Root rib of a removable drone wing: it closes the wing's inner end and holds what meets the pod. Positions are aft of the leading edge and up from the flat underside, in mm.

- Skins: 342 chord, 41 high at the spar; the rib is bonded inside them.
- Spar at 119: a 3 mm web and two caps 20 wide, 0.8 thick.
- Main sleeve, 27 across, at (153, 18). A separate box behind the rib takes its bending load.
- Rear sleeve, 12 across, at (258, 11): up to 700 N up or down.
- M5 tee nut with a 6.5 barrel at (275, 8.7); it draws the wing to the pod.
- Connector at (209, 14): two tapping screws 35.5 either side, four power leads with 7 mm sleeves at 11.5 and 22.5 either side, and signal leads in the middle.
- Make 300 a year, for outdoor use.

The openings leave this rib with thin edges, so its thickness has to make up for them. Birch plywood of 6 mm is light, bonds well and takes tapping screws in its face. The rear sleeve's 700 N bears on 12 × 6 mm, or 9.7 MPa.

The laser cuts the outline and openings in one pass; the two 1.7 mm screw pilots are drilled in a jig. Sealer keeps water out.

Sleeve holes are 0.2 mm over size for adhesive. Only 4 mm of wood remains under the main sleeve, which is acceptable because the box carries the bending. A slot from below, to half the spar's depth, lets rib and web cross, and notches clear the caps.

Two 20 × 9 mm slots pass the power leads in pairs, with an 8 × 9 mm opening for signals between them. Two windows ahead of the spar save weight and leave a 4 mm edge along the skins.

The model, in build123d:

```python
"""Wing rib 1. It drops into a slot of the spar web. x runs aft from the aircraft's nose and y up from the floor: the leading edge is at x = 447, the flat underside at y = 420, and z = 0 is the middle of the thickness"""

import functools
import math
from bisect import bisect
from dataclasses import dataclass
from build123d import *

GLUE, BUTT_GLUE = 0.1, 0.15  # bond lines: on a face, and between the edges of two formed halves
TAPPING_PILOT = 1.7
TEE_NUT = (15, 1.2, 6.5, 5.5)
SPAN, ROOT_X, WING_Z = 3000, 120, 420
TIP_X = SPAN / 2
WING_SKIN, NOSE_TUBE = 0.35, (10, 0.5)  # both skins lap onto a tube in the leading edge
NOSE_R = NOSE_TUBE[0] / 2 + GLUE + WING_SKIN
WING_TOP = ((0, 3.5, NOSE_R), (7.6, 7.7, 60), (13.6, 9.5, 120), (22, 10.9, 210), (35.6, 11.6, 400), (52, 10.8, 360), (66.4, 8.6, 300))  # corners in per cent of the chord, and their radii
WING_BOTTOM = ((0, 3.5, NOSE_R), (8.4, 0.7, 65), (16.4, 0, 240))
MAIN_JOINER, REAR_JOINER = (600, 438, 25), (705, 431, 10)  # y, z and diameter
SLEEVE_PLAY, SLEEVE_WALL, MAIN_SLEEVE_END, REAR_SLEEVE_END = 0.15, 0.85, 404, 140  # reamed; hard anodising takes 0.05 of the play on each side
LATCH_AT = (722, 428.7)
PLUG_AT = (656, 434)
PLUG_EAR = (35.5, 10, 2.5)
POWER_CONTACTS = (-22.5, -11.5, 11.5, 22.5)
LEAD_SLOTS = ((20, 9), (8, 9))  # in the root rib, for each pair and for the signals
LEAD_HOLES = ((679, 438.5, 6), (632, 444, 4.5))  # y, z and diameter in the boom ribs, for servo and compass
CAP_T, CAP_W, WEB_T = 0.8, (20, 8), 3  # spar caps at root and tip
TIP_RIB_T = 2
TIP_RECESS = 2
TIP_SCREW_Y = (568, 688)
SKIN_END = TIP_X - TIP_RECESS - TIP_RIB_T - GLUE  # the tip ribs cover the skins' ends
TRAIL_HEAD = 2
TRAIL_BLUNT = 1.5
COMPASS, COMPASS_Y = (28, 14, 9), 632  # in the left tip, 0.9 m from the nearest heavy lead
RIBS = {  # inner face, thickness, the bays that have a window
    1: (120, 6, (0, 1)), 2: (394, 6, (0, 1, 3, 4)), 3: (605.9, 6, (0,)), 4: (628.1, 6, (0,)),
    5: (721, 3, (0, 1, 3, 4)), 6: (980, 3, (0, 1, 3, 4)), 7: (1240, 3, (0, 1, 3, 4)), 8: (1490, 6, ()),
}
STIFFENERS = {  # foam webs that keep the skins from buckling, 20 apart where the upper one carries most: y at root and tip, inner and outer end
    1: ((474, 545), 135, RIBS[8][0]), 2: ((505, 564), 135, RIBS[8][0]), 3: ((619, 619), 135, 1440), 4: ((654, 654), 220, RIBS[8][0]), 5: ((690, 690), 135, RIBS[5][0]),
    6: ((728, 728), 135, RIBS[5][0]), 7: ((532, 584), 135, RIBS[3][0]), 8: ((595, 611), 405, RIBS[6][0]), 9: ((638, 638), 240, RIBS[3][0]), 10: ((532, 584), 635, RIBS[6][0]),
}
STIFFENER_BRIDGE = 5
FLAP_KNUCKLE_R = 1.3
FLAP_GAP = 0.6
COVER_T = 1.2
TRAIL_LAP = 0.4  # an upper tail skin ends on the lower one, so far ahead of its edge


@functools.cache
def aerofoil(table):
    """Points and directions along the curved part of one side of a section of unit chord."""
    points = [Vector(u / 100, h / 100) for u, h in table]
    curve = Edge.make_spline(points, [Vector(0, math.copysign(1, points[1].Y - points[0].Y)), (Vector(1, 0) - points[-1]).normalized()], scale=False)
    return [(curve.position_at((k / 120) ** 1.8), curve.tangent_at((k / 120) ** 1.8)) for k in range(121)]


@dataclass(frozen=True)
class Panel:
    """A straight tapered lifting surface: x along it, y aft, z out of its upper side. way is 1 for the upper side and -1 for the lower."""

    x: tuple
    lead: tuple
    trail: tuple
    base: float
    top: tuple
    bottom: tuple
    skin: float
    blunt: float  # the trailing edge's depth
    rib_tail: float  # a rib's depth at its rear end

    def between(self, pair, x):
        return pair[0] + (pair[1] - pair[0]) * (x - self.x[0]) / (self.x[1] - self.x[0])

    def table(self, way):
        return self.top if way > 0 else self.bottom

    def slope(self, way):
        u, h = self.table(way)[-1]
        return -h / (100 - u)

    def chord(self, x):
        """To where both sides would meet, a little behind the blunt trailing edge."""
        return self.between(self.trail, x) - self.between(self.lead, x) + self.blunt / (self.slope(-1) - self.slope(1))

    def skin_end(self, x, way):
        return self.between(self.trail, x) - TRAIL_LAP * (way > 0)

    def height(self, x, y, way, inset=0.0):
        chord, samples = self.chord(x), aerofoil(self.table(way))
        u = (y - self.between(self.lead, x)) / chord
        k = bisect([p.X for p, _ in samples], u)
        a, b = (samples[k - 1][0], samples[k][0]) if k < len(samples) else (samples[-1][0], Vector(1, 0))
        slope = (b.Y - a.Y) / (b.X - a.X)
        return self.base + chord * (a.Y + slope * (u - a.X)) - way * inset * math.hypot(1, slope)

    def thins_to(self, x, thick, inset):
        """The y at which the room inside is that thick."""
        y = self.between(self.trail, x)
        return y - (thick - self.height(x, y, 1, inset) + self.height(x, y, -1, inset)) / (self.slope(-1) - self.slope(1))

    def side(self, x, way, inset, end):
        """Points (y, z) of one side from the nose to y = end."""
        chord, lead = self.chord(x), self.between(self.lead, x)
        curve = [(lead + chord * p.X + way * inset * t.Y, self.base + chord * p.Y - way * inset * t.X) for p, t in aerofoil(self.table(way))[::5]]
        return [*curve, (end, self.height(x, end, way, inset))]

    @staticmethod
    def edges(points):
        return [Edge.make_spline(points[:-1], parameters=list(range(len(points) - 1))), Edge.make_line(*points[-2:])]

    def outline(self, x, inset, end, place=None):
        """The whole section, closed at y = end."""
        place = place or (lambda y, z: Vector(x, y, z))
        upper, lower = ([place(*p) for p in self.side(x, way, inset, end)] for way in (1, -1))
        return Wire([*self.edges(upper), Edge.make_line(upper[-1], lower[-1]), *self.edges(lower)])

    def solid(self, x0, x1, inset=0.0, thick=0.0):
        ends = [self.thins_to(x, thick, inset) if thick else self.between(self.trail, x) for x in (x0, x1)]
        return Solid.make_loft([self.outline(x, inset, end) for x, end in zip((x0, x1), ends)], True)

    def skin_side(self, x, way, inset):
        return self.side(x, way, inset, self.between(self.trail, x))

    def layer(self, x0, x1, way, outer, inner):
        """One side's shell between two insets."""
        sections = []
        for x in (x0, x1):
            a, b = ([Vector(x, *p) for p in self.skin_side(x, way, inset)] for inset in (outer, inner))
            sections.append(Wire([*self.edges(a), Edge.make_line(a[-1], b[-1]), *self.edges(b), Edge.make_line(b[0], a[0])]))
        return Solid.make_loft(sections, True)

    def on(self, x, y, way, inset):
        """A place on one side, its z pointing out of the skin."""
        rise = self.height(x, y + 0.5, way) - self.height(x, y - 0.5, way)
        return Plane((x, y, self.height(x, y, way, inset)), x_dir=(1, 0, 0), z_dir=(0, -way * rise, way)).location

    @property
    def parting(self):
        """The plane through leading and trailing edge, where the skins meet."""
        nose, tip = (Vector(x, self.between(self.lead, x), self.base + self.chord(x) * self.top[0][1] / 100) for x in self.x)
        tail = Vector(self.x[0], self.trail[0], self.height(self.x[0], self.trail[0], -1, self.skin))
        up = (tip - nose).cross(tail - nose).normalized()
        return Plane(nose, x_dir=Vector(1, 0, 0) - up * up.X, z_dir=up).location


@dataclass(frozen=True)
class SheetPanel(Panel):
    """Its skins are stretch-formed sheet: flats between round corners, each of one radius from root to tip"""

    def slope(self, way):
        u, h, _ = self.table(way)[-1]
        return -h / (100 - u)

    def angles(self, way):
        """Of each flat, from the nose aft."""
        rows = [*self.table(way), (100, 0)]
        return [math.atan2(b[1] - a[1], b[0] - a[0]) for a, b in zip(rows, rows[1:])]

    @property
    def nose(self):
        """The centre of the nose, from where the two foremost flats would meet."""
        upper, lower = self.angles(1)[0], self.angles(-1)[0]
        return Vector(math.cos((upper + lower) / 2), math.sin((upper + lower) / 2)) * self.top[0][2] / math.sin((upper - lower) / 2)

    def chord(self, x):
        return super().chord(x) + self.nose.X - self.top[0][2]

    def corner(self, x, row):
        return Vector(self.between(self.lead, x) + self.top[0][2] - self.nose.X + self.chord(x) * row[0] / 100, self.base + self.chord(x) * row[1] / 100)

    def arcs(self, x, way, short=0.0):
        """Centre (y, z), radius, and the angles of the skin at both ends of each corner; the nose stops short by that angle."""
        rows, angles = self.table(way), self.angles(way)
        arcs = [(self.corner(x, rows[0]) + self.nose, rows[0][2], way * (math.pi / 2 - short), angles[0])]
        for row, a, b in zip(rows[1:], angles, angles[1:]):
            arcs.append((self.corner(x, row) - skin_normal((a + b) / 2, way) * row[2] / math.cos((a - b) / 2), row[2], a, b))
        return arcs

    def height(self, x, y, way, inset=0.0):
        for centre, radius, a, b in self.arcs(x, way):
            start, end = (centre + skin_normal(angle, way) * (radius - inset) for angle in (a, b))
            if y < start.X:
                return start.Y + (y - start.X) * math.tan(a)
            if y < end.X:
                return centre.Y + way * math.sqrt((radius - inset) ** 2 - (y - centre.X) ** 2)
        return end.Y + (y - end.X) * math.tan(b)

    def side(self, x, way, inset, end, gap=0.0):
        """With a gap, it starts that far from the skins' butt joint, whose plane falls aft with the leading edge."""
        fall = self.corner(self.x[1], self.top[0]) - self.corner(self.x[0], self.top[0])
        short = (gap + way * inset * fall.Y / fall.X) / (NOSE_R - inset) if gap else 0
        points = [centre + skin_normal(angle, way) * (radius - inset) for centre, radius, a, b in self.arcs(x, way, short) for angle in (a, (a + b) / 2, b)]
        return [*((p.X, p.Y) for p in points), (end, self.height(x, end, way, inset))]

    def skin_end(self, x, way):
        return self.between(self.trail, x) - TRAIL_HEAD - GLUE

    def skin_side(self, x, way, inset):
        return self.side(x, way, inset, self.skin_end(x, way), BUTT_GLUE / 2)

    @staticmethod
    def edges(points):
        return [edge for k in range(0, len(points) - 1, 3) for edge in (Edge.make_three_point_arc(*points[k:k + 3]), Edge.make_line(*points[k + 2:k + 4]))]

    @property
    def parting(self):
        return Pos(self.x[0], self.lead[0], self.base)


def skin_normal(angle, way):
    return Vector(-math.sin(angle), math.cos(angle)) * way


@dataclass(frozen=True)
class Flap:
    """A control surface with its servo, in its panel's coordinates."""

    panel: Panel
    hinge_y: float
    cut: tuple  # the cut-out in the panel
    x: tuple
    throw: float
    gap: tuple  # the lower skins' edges before and behind the hinge line
    hinges: tuple
    horn_x: float
    servo: tuple  # length, thickness and height of the case, output's distance from its front end
    output: tuple  # y and z of the servo's shaft, length of its arm
    window: tuple  # the hatch, from the horn and the output: x0, x1, y0, y1
    bay: tuple  # the opening behind it
    screws: tuple  # the hatch's screws: two x, two y

    def hinge(self, x):
        """A place on the hinge line: x along it, z square to the upper skin."""
        panel, drop = self.panel, self.panel.skin + GLUE + FLAP_KNUCKLE_R
        a, b = (Vector(v, self.hinge_y, panel.height(v, self.hinge_y, 1, drop)) for v in (x, x + 1))
        return Plane(a, x_dir=b - a, z_dir=(b - a).cross(Vector(0, 1, panel.slope(1)))).location

    @property
    def frame(self):
        """On the hinge line at the horn, with y aft."""
        line = Plane(self.hinge(self.horn_x))
        return Plane(line.origin, x_dir=line.x_dir, z_dir=line.x_dir.cross(Vector(0, 1, 0))).location

    @property
    def shaft(self):
        return self.frame * Pos(0, self.output[0] - self.hinge_y, self.output[1] - self.frame.position.Z)

    @property
    def pins(self):
        """The linkage's joints: on the servo's arm, and on the horn."""
        arm = self.shaft * Pos(0, 0, -self.output[2])
        return arm, arm * Pos(0, self.hinge_y - self.output[0], 0)

    @property
    def lugs(self):
        length, _, high, nose = self.servo
        return [self.shaft * Pos(5 + high / 2, y, 0) for y in (-nose - 3, length - nose + 3)]

    @property
    def cover_screws(self):
        return [self.panel.on(self.horn_x + x, self.output[0] + y, -1, self.panel.skin + GLUE - COVER_T) for x in self.screws[0] for y in self.screws[1]]

    def box(self, sizes, grow=0.0):
        x0, x1, y0, y1 = sizes
        return self.horn_x + x0 - grow, self.horn_x + x1 + grow, self.output[0] + y0 - grow, self.output[0] + y1 + grow

    def skin_edge(self, way):
        """Where the panel's skin ends ahead of the surface."""
        slope = -self.panel.slope(1)
        return self.hinge_y - FLAP_GAP + FLAP_KNUCKLE_R * slope if way > 0 else self.hinge_y - self.gap[0]


WING = SheetPanel((ROOT_X, TIP_X), (447, 527), (789, 757), WING_Z, WING_TOP, WING_BOTTOM, WING_SKIN, TRAIL_BLUNT, 3.2)
AILERON = Flap(WING, 704, (724, TIP_X + 20), (732, SKIN_END), 20, (4, 3.5), (770, 1010, 1215, 1460), 732.5,
               (36, 15, 30, 9), (645, 429.5, 19), (-5, 42, -26, 44), (-2, 38, -17, 35), ((8, 36), (-21.5, 39.5)))


def make_plate(outline, thick):
    """A flat piece, symmetric about z = 0, so that it serves on both sides."""
    with BuildPart() as plate:
        extrude(outline, amount=thick / 2, both=True)
    return plate.part


ROOT_PLUG = Pos(ROOT_X, *PLUG_AT) * Rot(0, -90, 0)


def ears(plug=Location(), z=0.0):
    return [plug * Pos(0, way * PLUG_EAR[0], z) for way in (-1, 1)]


CREST = max(WING_TOP, key=lambda row: row[1])
CAP_LOW = WING_Z + WING.skin + GLUE


def spar_y(x):
    return WING.corner(x, CREST).X


def cap_top(x):
    return WING.height(x, spar_y(x), 1, WING.skin + 2 * GLUE)


def rib_face(panel, x, margin=GLUE):
    """The room inside the skins at x, in y and z."""
    inset = panel.skin + margin
    return Face(panel.outline(x, inset, panel.thins_to(x, panel.rib_tail, inset), lambda y, z: Vector(y, z)))


def web_y(flap):
    """The front face of the web that closes a panel ahead of its control surface."""
    return flap.skin_edge(-1) - WEB_T


def stiffener_y(number, x):
    return WING.between(STIFFENERS[number][0], x)


def stiffener_z(number, x, way):
    """Where a stiffener's square edge meets the skin."""
    return way * min(way * WING.height(x, stiffener_y(number, x) + side * WEB_T / 2, way, WING.skin + GLUE) for side in (1, -1))


def bay_window(x, bay):
    """A rib's window between two of the members that run along the wing. It is lower where a stiffener is let into the rib above it."""
    members = [stiffener_y(1, x), stiffener_y(2, x), spar_y(x), stiffener_y(3, x), stiffener_y(4, x), stiffener_y(5, x) + 4 * (x > AILERON.cut[0])]
    y0, y1 = members[bay] + 4, members[bay + 1] - (4 if bay != 1 else WING.between(CAP_W, x) / 2 + 4)
    drop = STIFFENER_BRIDGE * any(start < x < end and y0 < stiffener_y(k, x) < y1 for k, (_, start, end) in STIFFENERS.items())
    with BuildSketch(mode=Mode.PRIVATE) as opening:
        Polygon(*((y, WING.height(x, y, way, 4.5 + drop * (way > 0))) for y, way in ((y0, -1), (y1, -1), (y1, 1), (y0, 1))), align=None)
        fillet(opening.vertices(), 3)
    return opening.sketch


def rib_pilots(number):
    """y and z of the tapping screws in a rib."""
    if number == 1:
        return [(place.position.Y, place.position.Z) for place in ears(ROOT_PLUG)]
    return [(y, sum(WING.height(TIP_X, y, way) for way in (1, -1)) / 2) for y in TIP_SCREW_Y] if number == 8 else []


COMPASS_Z = sum(WING.height(TIP_X, COMPASS_Y, way) for way in (1, -1)) / 2
number = 1

start, thick, windows = RIBS[number]
x, middle = start + thick, start + thick / 2
with BuildSketch() as outline:
    add(rib_face(WING, x))
    if start > AILERON.cut[0]:
        split(bisect_by=Plane.YZ.offset(AILERON.skin_edge(-1) if number == 8 else web_y(AILERON) - GLUE), keep=Keep.BOTTOM)
    if 1 < number < 8:
        split(bisect_by=Plane.YZ.offset(WING.between(WING.lead, x) + NOSE_R + NOSE_TUBE[0] / 2 + GLUE))
    for bay in windows:
        add(bay_window(x, bay), mode=Mode.SUBTRACT)
    if number < 8:
        with Locations((spar_y(middle), cap_top(x) - CAP_T - GLUE + 5), (spar_y(middle), CAP_LOW + CAP_T + GLUE - 5)):
            Rectangle(WING.between(CAP_W, start) + 0.5, 10, mode=Mode.SUBTRACT)
        with Locations((spar_y(middle), WING_Z)):
            Rectangle(WEB_T + 0.4, cap_top(x) - WING_Z + 2 * GLUE, mode=Mode.SUBTRACT)
    for k, (_, inner, outer) in STIFFENERS.items():
        if inner < start < outer:
            with Locations((stiffener_y(k, middle), stiffener_z(k, middle, 1))):
                Rectangle(WEB_T + 0.8, 2 * (STIFFENER_BRIDGE + 0.3), mode=Mode.SUBTRACT)
    for (y, z, d), end in ((MAIN_JOINER, MAIN_SLEEVE_END), (REAR_JOINER, REAR_SLEEVE_END)):
        if start < end:
            with Locations((y, z)):
                Circle(d / 2 + SLEEVE_PLAY + SLEEVE_WALL + GLUE, mode=Mode.SUBTRACT)
    for y, z, d in (*((y, z, TAPPING_PILOT) for y, z in rib_pilots(number)), *LEAD_HOLES * (number in (3, 4))):
        with Locations((y, z)):
            Circle(d / 2, mode=Mode.SUBTRACT)
    if number == 1:
        with Locations(PLUG_AT):
            with GridLocations(sum(POWER_CONTACTS[2:]), 1, 2, 1):
                SlotOverall(*LEAD_SLOTS[0], mode=Mode.SUBTRACT)
            RectangleRounded(*LEAD_SLOTS[1], 2, mode=Mode.SUBTRACT)
        with Locations(LATCH_AT):
            Circle(TEE_NUT[2] / 2 + GLUE, mode=Mode.SUBTRACT)
    if number == 8:
        with Locations((COMPASS_Y, COMPASS_Z)):
            RectangleRounded(COMPASS[0] + 2, COMPASS[1] + 2, 2, mode=Mode.SUBTRACT)

result = make_plate(outline.sketch, thick)
```
